This is the face of a washing robot's camera turret. It closes the front of a welded stainless box and carries window and lamps in heavy spray.

Measured from the centreline and the lower edge:
- The box behind it is 162 wide and 134.5 high outside.
- A camera looks out 79 up and needs a clear view 43 mm square. Its glazing frame, 71 × 71 × 9, is pulled against the inside on a 2 mm rubber gasket by eight M3 screws from outside, at 31 mm pitch round the view.
- Two screw-in lamps, M24 × 1, sit at ±43 and 18 up. Each has a 29 mm flange on the outer face and a 1.5 mm O-ring under it.
- IP65. No sharp edges at top and sides, where tether or hose could catch.
- The turret sits high on a light robot, so weight counts.
- 200 a year.

Lamp threads want thickness and the window wants a thin wall. I mill both from one 14 mm plate of 304, which then welds to the stainless box.

The full thickness leaves 11.5 mm of M24 thread under each lamp. In front of it, a counterbore 24.8 mm wide and 2.5 mm deep holds the O-ring.

Behind the window a pocket of 132 × 84 mm leaves a 4 mm wall, against which frame and gasket are drawn. It takes out about 0.9 kg. A smaller pocket between the lamps saves another 0.1 kg. The window's corners keep a 2 mm cutter radius.

Top and sides are rounded off over 19 mm of width and 12 mm of depth, so lines slide off. The rounding begins outside the lamps' flanges, which need a flat face. At the pocket's edge it still leaves about 3.3 mm of wall. Left plain, the roundings meet at the two upper corners in a ridge that sharpens to about 100° and ends in a square corner, where a hose can catch. So I mill ridges and corners to a radius of 2 mm, measured parallel to the face. The box's upper side edges run on from these corners, and I ask the box's designer to have them ground to the same 2 mm after welding.

The part in build123d (millimetres):

```python
"""Turret front. It lies on its inner face: x runs from the centreline, y is the height above the lower edge (also for names in _Z), and z points outward."""

from build123d import *

CLEAR = {3: 3.4, 4: 4.5, 5: 5.5, 8: 9}  # clearance holes
LAMP_THREAD = (24, 1)
LEAD_IN = 0.4
TURRET_X = 81
TURRET_H = 134.5
FRONT_T = 14
BEVEL_W = 19
BEVEL_D = 12
BEVEL_R = (BEVEL_W ** 2 + BEVEL_D ** 2) / (2 * BEVEL_D)
BEVEL_STEPS = 24  # the rounding is drawn in narrow flats, each turned about 3 degrees from the last
CORNER_R = 2  # of the upper corners at every height, so that no ridge is left between the roundings
WINDOW, WINDOW_R, WINDOW_Z, WINDOW_WALL, WINDOW_PITCH = 43, 2, 79, 4, 31  # the window's corners keep the cutter's radius
WINDOW_SCREWS = [(a * WINDOW_PITCH, b * WINDOW_PITCH) for a in (-1, 0, 1) for b in (-1, 0, 1) if a or b]
POCKET, LOW_POCKET, LOW_POCKET_Z = (132, 84, 7), (48, 26, 7), 19  # behind the window and between the lamps: width, height, corner
LAMP_X = 43
LAMP_Z = 18
LAMP_PORT = (24.8, 2.5)


def rounding(step):
    """How far the rounding lies outside the flat face, and its z, from the rim at step 0 up to the flat face."""
    slope = BEVEL_D / BEVEL_W * (1 - step / BEVEL_STEPS)  # of the chord to the flat face's edge
    out = 2 * BEVEL_R * slope / (1 + slope ** 2)
    return out, FRONT_T - slope * out


def outline(out, z):
    """The front's outline at z, this far outside the flat face, with round upper corners."""
    with BuildSketch(Plane.XY.offset(z)) as sketch:
        Rectangle(2 * (TURRET_X - BEVEL_W + out), TURRET_H - BEVEL_W + out, align=(Align.CENTER, Align.MIN))
        fillet(sketch.vertices().group_by(Axis.Y)[-1], CORNER_R)
    return sketch.sketch


with BuildPart() as front:
    loft([outline(BEVEL_W, 0), *[outline(*rounding(step)) for step in range(BEVEL_STEPS + 1)]], ruled=True)
    with BuildSketch():
        with Locations((0, WINDOW_Z)):
            RectangleRounded(*POCKET)
        with Locations((0, LOW_POCKET_Z)):
            RectangleRounded(*LOW_POCKET)
    extrude(amount=FRONT_T - WINDOW_WALL, mode=Mode.SUBTRACT)
    with BuildSketch():
        with Locations((0, WINDOW_Z)):
            RectangleRounded(WINDOW, WINDOW, WINDOW_R)
    extrude(amount=FRONT_T, mode=Mode.SUBTRACT)
    with Locations(*[(x, WINDOW_Z + z) for x, z in WINDOW_SCREWS]):
        Hole(CLEAR[3] / 2)
    with Locations((-LAMP_X, LAMP_Z, FRONT_T), (LAMP_X, LAMP_Z, FRONT_T)):
        CounterBoreHole(LAMP_THREAD[0] / 2, LAMP_PORT[0] / 2, LAMP_PORT[1])
    chamfer([e for e in front.edges().filter_by(GeomType.CIRCLE).group_by(Axis.Z)[-1] if abs(e.radius - LAMP_PORT[0] / 2) < 0.01], LEAD_IN)

result = front.part
```
